Six push buttons on the side of a robot each release the brake of one joint, which may then drop. They must not be pressed by a passing sleeve, a cable or a leaning shoulder, yet a finger must find each one at once.

Datum: the lower of two M4 threads in the sheet cover that holds the buttons, in mm.
- Second thread: 182 above the first.
- Buttons: in line between them, at 26, 52, 78, 104, 130 and 156. Each has a collar 14 across and stands 3.5 proud of the cover.
- Screw heads of the cover begin 21 to one side.
- Knocks, damp and some spatter; no steady load.
- 1,500 a year.

A strip thicker than the buttons are high can protect all six at once. At 5 mm it would stand 1.5 mm above them, enough for a flat object to rest on the strip and not on a button.

A shoulder is soft, though, and under a person's weight it bulges more than 1.5 mm into a 20 mm hole. Even a hard knob would touch the button if its radius were under 34 mm, and a joint might drop. So the strip is 10 mm thick. The buttons lie 6.5 mm deep, and a hard knob touches one only if its radius is under 11 mm. A fingertip still reaches them. A shoulder would have to bulge into the hole almost as a half ball. I don't expect that through clothing, but I haven't tried it: before release, people must lean on a first strip with their full weight, on a bench, and no button may switch.

Each button sits in a 20 mm hole. That clears its 14 mm collar by 3 mm all round and lets a fingertip in. With a pitch of 26 mm, 6 mm of material is left between the holes.

The strip is 26 mm wide, which leaves 3 mm beside each hole and 8 mm to the cover's screw heads. It is 196 mm long, 7 mm past each screw, with rounded corners.

I cut it by laser from acetal sheet and drill it. Acetal takes knocks, doesn't rust and needs no paint. Two 4.5 mm holes take the M4 screws. These must be M4x16, which leaves 6 mm for the cover's threads; M4x12 would leave only 2 mm.

The model, in build123d:

```python
"""Button guard. The lower screw, the brief's datum, is at X 156, Y 425; Y runs up the row, and Z through the thickness."""

import math
from collections import namedtuple
from build123d import *

Faced = namedtuple("Faced", "name way level")
Seat = namedtuple("Seat", "name way level spots d depth cored lead", defaults=(0, 1))
Drilled = namedtuple("Drilled", "name way level spots d depth")
Grooved = namedtuple("Grooved", "name way level spots d depth island")
Reamed = namedtuple("Reamed", "name way level spots d depth through", defaults=(False,))
Tapped = namedtuple("Tapped", "name way level spots d depth through reach headings", defaults=(False, 0, ()))
Chamfered = namedtuple("Chamfered", "name way level spots d depth", defaults=(1.5,))
Pocket = namedtuple("Pocket", "name way level outline depth")


def polar(r, angle, centre=(0, 0)):
    return centre[0] + r * math.cos(math.radians(angle)), centre[1] + r * math.sin(math.radians(angle))


def bearing_of(a, b):
    return math.degrees(math.atan2(b[1] - a[1], b[0] - a[0]))


def grid(us, vs):
    return [(u, v) for u in us for v in vs]


def oblong(u0, u1, v0, v1, r):
    """An outline is a list of circles (u, v, r) that a belt runs round anticlockwise; r < 0 is a hollow."""
    return [(u0 + r, v0 + r, r), (u1 - r, v0 + r, r), (u1 - r, v1 - r, r), (u0 + r, v1 - r, r)]


def tangents(outline):
    """For each circle, the direction from its centre to where the belt leaves it."""
    return [bearing_of(a, b) - math.degrees(math.acos((a[2] - b[2]) / math.dist(a[:2], b[:2]))) for a, b in zip(outline, outline[1:] + outline[:1])]


PITCH = {3: 0.5, 4: 0.7, 5: 0.8, 6: 1, 8: 1.25, 10: 1.5, 12: 1.75, 14: 1.5, 16: 2, 20: 1.5, 24: 3, 36: 2}
CLEAR = {3: 3.4, 4: 4.5, 5: 5.5, 6: 6.6, 8: 9, 10: 11, 12: 13.5, 16: 17.5}
DRILL_POINT = 140
SEAL_LEAD = 30  # degrees, of the chamfer that leads an O-ring into its bore
BUTTONS = grid((156,), range(451, 582, 26))  # each switches the 0.6 A of one brake
GUARD, GUARD_THICK, GUARD_SCREWS = oblong(143, 169, 418, 614, 5), 10, grid((156,), (425, 607))  # the buttons lie 6.5 deep, against a leaning shoulder


def tube(inside, outside, start, end, lead=0):
    edge = (-lead,) if lead else ()
    return [(inside / 2, start, *edge), (outside / 2, start, *edge), (outside / 2, end, *edge), (inside / 2, end, *edge)]


Flat = namedtuple("Flat", "outline thick holes windows cuts", defaults=((), ()))
GUARD_FLAT = Flat(GUARD, GUARD_THICK, [(GUARD_SCREWS, CLEAR[4]), (BUTTONS, 20)])
WAYS = {"+X": Vector(1, 0, 0), "-X": Vector(-1, 0, 0), "+Y": Vector(0, 1, 0), "-Y": Vector(0, -1, 0), "+Z": Vector(0, 0, 1), "-Z": Vector(0, 0, -1)}


def point(way, level, spot=(0, 0)):
    k = "XYZ".index(way[-1])
    return Vector(*spot[:k], level, *spot[k:2])


def place(way, level, spot=(0, 0), turn=0):
    """A frame on a face, Z along way; its X lies turn degrees from the first of the two other axes toward the second."""
    return Plane(point(way, level, spot), x_dir=point(way, 0, polar(1, turn)), z_dir=WAYS[way]).location


def belt(outline, axis="Z", level=0):
    """The face inside an outline."""
    if len(outline) == 1:
        return Face(Wire.make_circle(outline[0][2], Plane(place("+" + axis, level, outline[0]))))
    leave, edges = tangents(outline), []
    for k, (a, b) in enumerate(zip(outline, outline[1:] + outline[:1])):
        sweep = (leave[k] - leave[k - 1]) % math.copysign(360, a[2])
        arc = [point(axis, level, polar(a[2], leave[k - 1] + f * sweep, a)) for f in (0, 0.5, 1)]
        edges += [Edge.make_three_point_arc(*arc), Edge.make_line(arc[2], point(axis, level, polar(b[2], leave[k], b)))]
    return Face(Wire(edges))


def corners(profile):
    """A closed profile (r, z, size) corner by corner: one point if sharp, two for a chamfer (size < 0), three on a radius."""
    out = []
    for a, b, c in zip(profile[-1:] + profile[:-1], profile, profile[1:] + profile[:1]):
        here = Vector(b[:2])
        back, on = (Vector(a[:2]) - here).normalized(), (Vector(c[:2]) - here).normalized()
        if len(b) == 2:
            out.append([here])
        elif b[2] < 0:
            out.append([here - back * b[2], here - on * b[2]])
        else:
            half = math.radians(back.get_angle(on)) / 2
            out.append([here + back * b[2] / math.tan(half), here + (back + on).normalized() * b[2] * (1 / math.sin(half) - 1), here + on * b[2] / math.tan(half)])
    return [[(p.X, p.Y) for p in corner] for corner in out]


def section(profile, where=Location()):
    """The face of a profile, to be revolved about the Z of where."""
    points = [[Vector(r, 0, z) for r, z in corner] for corner in corners(profile)]
    edges = []
    for corner, after in zip(points, points[1:] + points[:1]):
        if len(corner) > 1:
            edges.append(Edge.make_line(*corner) if len(corner) == 2 else Edge.make_three_point_arc(*corner))
        edges.append(Edge.make_line(corner[-1], after[0]))
    return Face(Wire(edges)).moved(where)


def spun(profile, axis="Z", spot=(0, 0)):
    return Solid.revolve(section(profile, place("+" + axis, 0, spot, -100)), 360, Axis(point(axis, 0, spot), WAYS["+" + axis]))


def core_size(cut):
    """The drill under a tapped or reamed hole, and how deep its full diameter goes."""
    if isinstance(cut, Tapped):
        return round((cut.d - PITCH[cut.d]) * 10 - 0.01 * (cut.d == 12)) / 10, max(cut.depth + 2 * PITCH[cut.d], cut.reach)
    return cut.d - 0.2, cut.depth + 0.505


def mouths(cut):
    """A frame at the mouth of each hole, Z toward the tool."""
    if isinstance(cut, Tapped) and cut.headings:
        return [place(cut.way, cut.level, spot, heading) * Rot(0, 90, 0) for spot, heading in zip(cut.spots, cut.headings)]
    return [place(cut.way, cut.level, spot) for spot in cut.spots]


def machine(cuts):
    """Takes seats and holes out of the part that is being built."""
    tools = []
    for cut in cuts:
        if isinstance(cut, Faced):
            continue
        if isinstance(cut, Pocket):
            tools.append(Solid.extrude(belt(cut.outline, cut.way[1], cut.level), WAYS[cut.way] * -cut.depth))
            continue
        r = cut.d / 2
        profile = [(0, 1), (r, 1), (r, -cut.depth), (0, -cut.depth)]
        if isinstance(cut, Seat) and cut.lead:
            profile[:2] = [(0, 0), (r + cut.lead, 0), (r, -cut.lead)]
        if isinstance(cut, Grooved):
            profile = tube(cut.island, cut.d, -cut.depth, 1)
        if isinstance(cut, Chamfered):
            profile[:2] = [(0, 0), (r + cut.depth * math.tan(math.radians(SEAL_LEAD)), 0)]
        if isinstance(cut, (Tapped, Reamed)) and not cut.through:
            core, deep = core_size(cut)
            profile[-1:] = [(core / 2, -cut.depth), (core / 2, -deep), (0, -deep - (core <= 25) * core / 2 / math.tan(math.radians(DRILL_POINT / 2)))]
        tool = spun(profile)
        tools += [tool.moved(mouth) for mouth in mouths(cut)]
    add(tools, mode=Mode.SUBTRACT)


flat = GUARD_FLAT

with BuildPart() as piece:
    extrude(belt(flat.outline), flat.thick, (0, 0, 1))
    for window in flat.windows:
        extrude(belt(window), flat.thick, (0, 0, 1), mode=Mode.SUBTRACT)
    machine([Drilled("holes", "+Z", flat.thick, spots, d, flat.thick) for spots, d in flat.holes] + list(flat.cuts))

result = piece.part
```
